Inside the sealed, dry case of a pool cleaner, two motors and a circuit card need one support, which may reach 65 °C. Measured from the pump motor's vertical axis and its foot plane, that 0.73 kg motor, centred at its top, has M4 threads 17 mm to either side; a 0.44 kg gearmotor of 36 mm diameter lies crosswise, its axis 45 mm behind and 6.6 mm down, and presents a flange face 52.5 mm to the far side, with a 21 mm neck and four M3 screws on a 28 mm circle, reacting 3 N m at stall. The case has four bosses ending in the foot plane, at 24 mm ahead (38 mm to each side) and 14 mm behind (38 mm near, 45 mm far), and the card hangs 11 mm below that plane on holes 25 mm ahead and 19 mm behind, 26 mm to each side; 50,000 a year.

The support must hold two axes at right angles and stay stiff when warm. Glass-filled PA6 does that, and in a dry case its water uptake does not matter.

The shape is an angle, 3 mm thick. A flat plate lies under the pump motor and screws to the four bosses; it stops 1.5 mm short of the gearmotor. An upright plate, 32 mm high, grows from its far edge and carries the gearmotor's flange. At stall each of its four screws takes 3 N m / 14 mm / 4 = 54 N. Two slides form this plate, so its faces need no draft and the gearmotor stands square. The inside corners where the two plates meet have a radius of 1.5 mm, half the wall: from sharp ones, glass-filled PA6 can crack at a stall or in a fall. The upright plate's edges leave the flat one square for 3 mm, which gives the roundings room, and at the flat plate's end these clear the gearmotor's 35 mm flange by 0.6 mm.

The neck's hole is 21.6 mm. The pump motor's holes are 4.5 mm for M4 screws, so that the motor can settle where its upper end centres it. Four standoffs reach down 8 mm from the plate to the card, with 2.3 mm pilots for small thread-forming screws.

The model, in CadQuery:

```python
"""Motor carrier, drawn in the robot's coordinates: the pump motor's axis stands at x = 86, y = 0, and its foot plane lies at z = 55. x runs to the rear, y to the far side, z up."""

import math
import cadquery as cq

SEAT_DRAFT = 0.55
CLEAR = 3.9
SMALL_PILOT = 2.3
SMALL_BOSS = 6.2
REAR_TEETH = 44
REAR_R = 1.1 * REAR_TEETH
REAR = (131, REAR_R)
PUMP = (86, 0)
CARRIER_Z, CARRIER_WALL = 52, 3
THICK_CORNER = 1.5  # inside corners where the plates meet: half the wall
PUMP_Z = CARRIER_Z + CARRIER_WALL
PUMP_SCREWS = [(0, -17), (0, 17)]
CARRIER_SCREWS = [(62, -38), (62, 38), (100, -38), (100, 45)]
GEARMOTOR_Y = 47.5
GEARMOTOR_PCD = 28
NOSE_FLANGE = 5
MOTOR_PLATE_Y = GEARMOTOR_Y + NOSE_FLANGE
LAND = 21
BOARD_AT = (83, 0)
BOARD_TOP = 44
BOARD_HOLES = [(x, y) for x in (-22, 22) for y in (-26, 26)]


def slope(degrees):
    return math.tan(math.radians(degrees))


def polar(radius, degrees, centre=(0, 0)):
    return centre[0] + radius * math.cos(math.radians(degrees)), centre[1] + radius * math.sin(math.radians(degrees))


GEARMOTOR_SCREWS = [polar(GEARMOTOR_PCD / 2, 45 + 90 * k, REAR) for k in range(4)]
STANDOFFS = [(BOARD_AT[0] + x, BOARD_AT[1] + y) for x, y in BOARD_HOLES]
CARRIER_X = (56, 111.5)
MOTOR_PLATE = 16  # half height of the gearmotor's plate


def post(places, d, z0, z1, draft=SEAT_DRAFT):
    """Round bosses or cored holes, d across at z0 and tapering toward z1."""
    height = abs(z1 - z0)
    cone = cq.Solid.makeCone(
        d / 2, d / 2 - height * slope(draft), height, cq.Vector(0, 0, 0), cq.Vector(0, 0, 1 if z1 > z0 else -1)
    )
    return cq.Workplane("XY", origin=(0, 0, z0)).pushPoints(places).eachpoint(lambda loc: cone.moved(loc), True)


face, low, high = (MOTOR_PLATE_Y, MOTOR_PLATE_Y + CARRIER_WALL), REAR[1] - MOTOR_PLATE, REAR[1] + MOTOR_PLATE

flat = (
    cq.Workplane("XY", origin=(0, 0, CARRIER_Z))
    .polyline([
        (CARRIER_X[0], -44),
        (CARRIER_X[1], -44),
        (CARRIER_X[1], face[1]),
        (CARRIER_X[0] + 8, face[1]),
        (CARRIER_X[0], 44),
    ])
    .close()
    .extrude(CARRIER_WALL)
    .edges("|Z and <Y")
    .fillet(4)
)

# the upright plate's edges leave the flat one square for 3 mm, so that the roundings have room and meet
upright = (
    cq.Workplane("XZ", origin=(0, face[0], 0))
    .polyline([
        (CARRIER_X[1] - 14, CARRIER_Z - 3),
        (CARRIER_X[1] + 3, low),
        (REAR[0] + 17, low),
        (REAR[0] + 17, high),
        (CARRIER_X[1] + 3, high),
        (CARRIER_X[1] - 6, PUMP_Z + 3),
        (CARRIER_X[1] - 6, PUMP_Z),
        (CARRIER_X[1] - 14, PUMP_Z),
    ])
    .close()
    .extrude(-CARRIER_WALL)
    .edges("|Y")
    .filter(lambda e: abs(e.Center().x - (CARRIER_X[1] + 3)) < 0.1)
    .fillet(3)
    .edges("|Y and >X")
    .fillet(5)
)

part = (
    flat.union(upright)
    .edges()
    .filter(
        lambda e: face[0] - 0.1 < e.Center().y < face[1] - 0.1
        and CARRIER_Z - 0.1 < e.Center().z < PUMP_Z + 0.1
    )
    .fillet(THICK_CORNER)
)
part = part.union(post(STANDOFFS, SMALL_BOSS + 0.2, CARRIER_Z, BOARD_TOP))
part = part.cut(post(STANDOFFS, SMALL_PILOT, BOARD_TOP, PUMP_Z))

part = (
    part.copyWorkplane(cq.Workplane("XY", origin=(0, 0, PUMP_Z)))
    .pushPoints(CARRIER_SCREWS)
    .hole(CLEAR, CARRIER_WALL)
    .pushPoints([(PUMP[0] + x, PUMP[1] + y) for x, y in PUMP_SCREWS])
    .hole(4.5, CARRIER_WALL)
    .pushPoints([PUMP])
    .hole(16, CARRIER_WALL)
)
part = (
    part.copyWorkplane(cq.Workplane("XZ", origin=(0, face[0], 0)))
    .pushPoints([REAR])
    .hole(LAND + 0.6, CARRIER_WALL)
    .pushPoints(GEARMOTOR_SCREWS)
    .hole(3.2, CARRIER_WALL)
)

result = part
```
